- Upper or lower cross member of a small frame on the side of a robot's column, from which a control cabinet can hang.
- It lies level against the column's flat face, which is 280 mm wide. Datum: the middle of that face.
- The face has vertical 8 mm slots at ±120 mm, with M4 slot nuts. Their thread starts 3.3 mm and ends 10.9 mm behind the face, and the slot is 12.2 mm deep.
- At each end, 140 mm from the datum, stands a 20 × 20 mm post with 5 mm slots. The slot's lip is 1.8 mm thick and passes an M5 shank, with the head inside the post.
- Load: 200 N downward, at worst all on one bar.
- Users clamp small items to it without drilling.
- 400 a year, indoors.

A 20 × 20 slotted profile matches the posts and takes clamped items anywhere. It is extruded 6063-T6, sawn to the column's 280 mm and anodised.

Two 4.5 mm cross holes, 20 mm from the ends, meet the column's slots at ±120 mm. The screw heads would otherwise rest on lips only 1.8 mm thick, so each hole is counterbored 7.5 mm wide and 6.3 mm deep, down to the core. That puts the head 13.7 mm from the column. An M4 × 25 screw then reaches 11.3 mm behind the face: through the nut, and short of the slot's floor.

The central bore is tapped M5 at both ends for the posts. Its thread is 13 mm deep and stops before the cross holes, whose edges start 17.75 mm in.

Two screws share the 200 N. In shear that is 100 N / 8.8 mm² = 11 MPa each. Without friction they would also bend, since the bar's core stands 6.3 mm off the column and the nut's thread starts 3.3 mm behind the face: 100 N × 9.6 mm / 3.7 mm³ = 260 MPa. A screw of class 8.8 yields at 640 MPa, so that class is enough.

The model, in build123d:

```python
"""Rack bar. It runs along z from one end at z = 0, with its back on the column at y = -10; the brief's datum is at (0, -10, 140)."""

from build123d import *

GRID = 40  # slot pitch of profile series 8
RACK, RACK_LIP, RACK_DEPTH, RACK_CORE = 20, 1.8, 6.3, 4.2  # profile series 5
SLOT_5 = ((2.5, 0), (2.5, RACK_LIP), (5.8, RACK_LIP), (5.8, 3), (2.5, RACK_DEPTH))
UPRIGHT = 120
UPRIGHT_AT = 80
COLUMN = 2 * UPRIGHT_AT + UPRIGHT
CLEAR = {3: 3.4, 4: 4.5, 5: 5.5, 6: 6.6, 8: 9, 12: 13.5}
CAP_HEAD = {3: 5.5, 4: 7, 5: 8.5, 6: 10, 8: 13, 12: 18}  # ISO 4762
X = Vector(1, 0, 0)
Y = Vector(0, 1, 0)


def turned(profile):
    """A body of revolution about Z, from (radius, z) corners."""
    with BuildPart() as body:
        with BuildSketch(Plane.XZ):
            with BuildLine():
                Polyline(*profile, close=True)
            make_face()
        revolve(axis=Axis.Z)
    return body.part


def drill(plane, places, d, depth, point=False):
    """Sinks holes from a plane into the part that is being built."""
    tip = 0.3 * d * point
    bit = turned([(0, 0), (d / 2, 0), (d / 2, -depth), (0, -depth - tip)])
    add([plane * Pos(x, y) * bit for x, y in places], mode=Mode.SUBTRACT)


def slot_outline(half):
    """A slot in a face on y = 0, sunk toward -y."""
    return [(-x, -y) for x, y in half] + [(x, -y) for x, y in reversed(half)]


def rack_section():
    with BuildSketch() as section:
        RectangleRounded(RACK, RACK, 2)
        with Locations(*[Rot(0, 0, turn) * Pos(0, RACK / 2) for turn in (0, 90, 180, 270)]):
            Polygon(*slot_outline(SLOT_5), align=None, mode=Mode.SUBTRACT)
        Circle(RACK_CORE / 2, mode=Mode.SUBTRACT)
    return section.sketch


RACK_THREAD = 13
BAR_HOLES = [(0, GRID / 2), (0, COLUMN - GRID / 2)]


def end_holes(places, d, depth, *ends):
    """Opens core bores of the profile that is being built, at these heights."""
    with Locations(*[(x, y, z) for x, y in places for z in ends]):
        Cylinder(d / 2, 2 * depth, mode=Mode.SUBTRACT)


def cross_holes(places, d, face, depth):
    """Holes at (x, z) in the +y face of the profile that is being built."""
    drill(Plane((0, face, 0), X, Y), [(x, -z) for x, z in places], d, depth)


section = rack_section()
with BuildPart() as bar:
    extrude(section, COLUMN)
    end_holes([(0, 0)], 5, RACK_THREAD, 0, COLUMN)
    cross_holes(BAR_HOLES, CLEAR[4], RACK / 2, RACK)
    cross_holes(BAR_HOLES, CAP_HEAD[4] + 0.5, RACK / 2, RACK_DEPTH)  # the heads bear on the core

result = bar.part
```
